A printed plastic box, 88 x 150 mm outside with 4.5 mm corner radii, protects the radio receiver and control board inside a vehicle's hull, and needs a cover. Four screw posts, 39.5 mm and 70.5 mm from its centre lines, take 2.9 mm tapping screws and end 2 mm above the rim, where a 3 mm foam seal glued to the cover is squeezed. Damp air and vibration are constant, the cover comes off whenever the radio is bound or a cable changed, and 30 a year are wanted.

With screws only at the corners, the cover has to stay flat over 141 mm against the push of the seal. Aluminium 5052 is some thirty times stiffer than the box's plastic at equal thickness, so a plain 2 mm sheet does it without ribs or a folded edge.

The blank is laser-cut to the box's own outline, 88 x 150 mm with 4.5 mm corners, so nothing overhangs to catch cables. Four 3.4 mm holes clear the tapping screws and allow for the print's small errors.

The posts act as stops. The cover lands on them 2 mm above the rim and squeezes the 3 mm seal by a third, however hard the screws are turned. It is left bare, because this alloy stands damp air well.

The model, in build123d:

```python
"""Radio box lid."""

from build123d import *

SIDES = (1, -1)  # each side of a centre line
CLEAR = {3: 3.4, 4: 4.5, 5: 5.5, 6: 6.6, 8: 9, 10: 11}  # ISO 273 medium clearance holes
sheet_t = 2  # thickness of the cover
box = (88, 150, 46)
box_post = 9


def grid(dx, dy, centre=(0, 0)):
    return [(centre[0] + i * dx / 2, centre[1] + j * dy / 2) for i in SIDES for j in SIDES]


box_posts = grid(box[0] - box_post, box[1] - box_post)

with BuildPart() as part:
    with BuildSketch():
        RectangleRounded(*box[:2], box_post / 2)
        with Locations(*box_posts):
            Circle(CLEAR[3] / 2, mode=Mode.SUBTRACT)
    extrude(amount=sheet_t)

result = part.part
```
